- Two of these side walls hold the ten steel plates that split the arc in each pole of a circuit breaker, and keep the arc off the case. 120,000 a year.
- Datum: the middle of the foot, which stands on two ribs of the case, 6 mm either side of it.
- A rib in the cover holds the part down from 51.2 mm above the foot.
- Lengthwise it stands between a wall 17.2 mm from the middle and a sill 17.5 mm from it.
- The plates end 28.2 mm from the pole's middle, and the case wall stands at 31.6 mm. Staked tab heads need 0.8 mm of that space.
- Plates are 1.5 mm thick, the lowest centred 10.5 mm up, the rest at 3.3 mm pitch. Each has two tabs a side, 3 mm wide, alternately at -9 and +3 mm and at +9 and -3 mm from the middle.
- It meets arcs of up to 20 kA and must insulate.

Next to an arc, the wall must insulate and not leave a conducting track. Vulcanised fibre does this, and the gas that it gives off in the heat helps to cool the arc. It is also tough enough for tabs to be staked against it, and it can be die-cut.

The sheet is 2 mm thick. With 0.8 mm heads it takes 2.8 of the 3.4 mm beside the plates. The outline is 34 x 51 mm, which leaves 0.2 mm under the cover's rib and 0.7 mm lengthwise, so the chute drops in and is trapped without screws.

The 20 holes are round, 3.5 mm across. A tab of 3 x 1.5 mm measures 3.35 mm over its corners, so it fits, and round punches are simple. The alternating tabs put the holes of one column 6.6 mm apart, with 3.1 mm of fibre between them.

Turned half round, the same cheek fits the opposite side, so one die is enough.

The part in CadQuery (millimetres):

```python
"""Chute cheek."""

import cadquery as cq

SEAT = 19
FIBRE_T = 2
CHEEK_L = 34
CHEEK_TOP = 70
PLATES = 10
PLATE_H = 29.5
PLATE_PITCH = 3.3
TABS = (-9, 3)
TAB_HOLE = 3.5

cheek = (
    cq.Workplane("XY")
    .box(CHEEK_L, CHEEK_TOP - SEAT, FIBRE_T, centered=(True, False, False))
    .edges("|Z")
    .fillet(2)
    .faces(">Z")
    .workplane(origin=(0, 0, 0))
    .pushPoints([(u * (-1) ** k, PLATE_H + k * PLATE_PITCH - SEAT) for k in range(PLATES) for u in TABS])
    .hole(TAB_HOLE)
)

result = cheek
```
